- Fixed plate that carries six brushes over the slip rings of a turning drum, at 400 V.
- Datum: drum axis, x across, y up; heights above the ring tracks.
- Brushes touch the tracks at y = 0, at x = -25, 25, 37, 49, 61 and 73 mm; the first two are the same pole. Each is a 4.8 mm wide leaf with an 8 x 9 mm foot, held by a 2.9 x 9.5 mm tapping screw at y = 39.5 and seated 12.2 mm up. Its 0.5 mm tab turns up at y = 47.5 and takes a lead 6 mm wide above the plate.
- A contact may wander 0.5 mm sideways. Each presses with about 2 N.
- Housing: three bosses for 3.5 mm screws, ending 15.2 mm up, at (0, 30), (50, -17) and (-25, -17).
- A fixed 20 mm axle passes through. The turning drum's bore is 193 mm, and barriers on it reach 3 mm up.
- 20,000 a year.

Tightening a screw tends to turn the leaf under it, and the contact is 39.5 mm away. Two cheeks therefore stand beside each leaf, 5 mm apart for its 4.8 mm width and centred 16.5 mm from the screw. They keep the contact within about 0.5 mm. They reach down 5 mm, still 4 mm above the drum's barriers.

The plate is 113 x 76 mm and 3 mm thick, which fills the space between seat and bosses. Its rounded corners stay inside the drum's bore. Each brush screw enters a boss that rises 11 mm from the seat, long enough for its thread. Beside it, a slot lets the tab through.

Walls 1.8 mm thick stand between the poles on both faces, between feet below and between leads above. The two brushes of one pole need none between them.

It is injection moulded in flame-retardant glass-filled nylon, parted at the brush seat, so that bosses and cheeks draw in opposite directions.

CAD program (FreeCAD, mm):

```python
"""Brush holder. Z = 0 lies 31.8 below the ring tracks."""

from math import radians, tan

import FreeCAD as App
import Part
from FreeCAD import Vector

PLAY = 0.3
WALL = 3
RIB = 1.8
PILOT = {2.9: 2.3, 3.5: 2.8, 4.2: 3.4}
SCREW_HOLE = 3.8
AXLE_D = 20  # drawn bar h9
BORE = AXLE_D + PLAY
RING_W = 6
RING_PITCH = 12
RINGS = [22 + k * RING_PITCH for k in range(5)]
HOLDER_AT, HOLDER_SIZE, HOLDER_Z, HOLDER_TOP = (23.5, 14), (113, 76), 44, 55
HOLDER_SCREWS = [(0, 30), (50, -17), (-25, -17)]
BRUSH_X = [r + RING_W / 2 for r in RINGS] + [-RINGS[0] - RING_W / 2]
BRUSH_W = 4.8
FOOT_Y = (35, 44)
FOOT_WALL = 4
CHEEK_Y, CHEEK_L, CHEEK_H, CHEEK_GAP = 23, 4, 5, BRUSH_W + 0.2  # two cheeks keep each leaf over its ring
BRUSH_SCREW_Y = sum(FOOT_Y) / 2
BRUSH_TAB_Y = 47.5


def pair(pitch, y, x=0):
    return [(x - pitch / 2, y), (x + pitch / 2, y)]


def posts(points, d, z0, z1, draft=0.6):
    """Round bosses or cores, d across at z0 and narrowing toward z1."""
    height = abs(z1 - z0)
    r0, r1 = d / 2, d / 2 - height * tan(radians(draft))
    return [
        Part.makeCone(r0, r1, height, Vector(x, y, z0), Vector(0, 0, z1 - z0))
        for x, y in points
    ]


def drafted(points, width, length, z0, z1, draft=0.6):
    """Rectangles raised from z0 to z1, narrowing as they go."""
    height = abs(z1 - z0)
    inset = height * tan(radians(draft))
    x, y = width / 2, length / 2
    # a wedge narrows along its Y, so it is tipped up or down onto Z
    wedge = Part.makeWedge(
        -x, 0, -y, -y + inset, -x + inset,
        x, height, y, y - inset, x - inset,
    )
    wedge.rotate(Vector(0, 0, 0), Vector(1, 0, 0), 90 if z1 > z0 else -90)
    return [wedge.translated(Vector(px, py, z0)) for px, py in points]


top, screws = HOLDER_Z + WALL, [(x, BRUSH_SCREW_Y) for x in BRUSH_X]

corner = Vector(
    HOLDER_AT[0] - HOLDER_SIZE[0] / 2, HOLDER_AT[1] - HOLDER_SIZE[1] / 2, HOLDER_Z
)
holder = Part.makeBox(*HOLDER_SIZE, WALL, corner)
uprights = [e for e in holder.Edges if abs(e.tangentAt(e.FirstParameter).z) > 0.9]
holder = holder.makeFillet(6, uprights)
holder = holder.cut(Part.makeCylinder(BORE / 2, WALL, Vector(0, 0, HOLDER_Z)))
holder = holder.multiFuse(posts(screws, 6.2, top - 1, HOLDER_TOP))
holder = holder.cut(posts(screws, PILOT[2.9] + 0.3, HOLDER_TOP, HOLDER_Z))

# between the leads, and between the feet: 7.6 of creepage from leaf to leaf, round the walls' ends
walls = [(x - RING_PITCH / 2, BRUSH_SCREW_Y + 2) for x in BRUSH_X[1:5]]
holder = holder.multiFuse(
    drafted(walls, RIB, 20, top - 1, HOLDER_TOP)
    + drafted(walls, RIB, 20, HOLDER_Z, HOLDER_Z - FOOT_WALL)
)

cheeks = [point for x in BRUSH_X for point in pair(CHEEK_GAP + RIB, CHEEK_Y, x)]
holder = holder.multiFuse(drafted(cheeks, RIB, CHEEK_L, HOLDER_Z, HOLDER_Z - CHEEK_H))

tab_w = BRUSH_W + 0.4
tabs = [
    Part.makeBox(tab_w, 3, 2 * WALL, Vector(x - tab_w / 2, BRUSH_TAB_Y - 2.25, top - WALL))
    for x in BRUSH_X
]
screw_holes = [
    Part.makeCylinder(SCREW_HOLE / 2, WALL, Vector(x, y, HOLDER_Z))
    for x, y in HOLDER_SCREWS
]
result = holder.cut(tabs + screw_holes).removeSplitter()
Part.show(result)
```
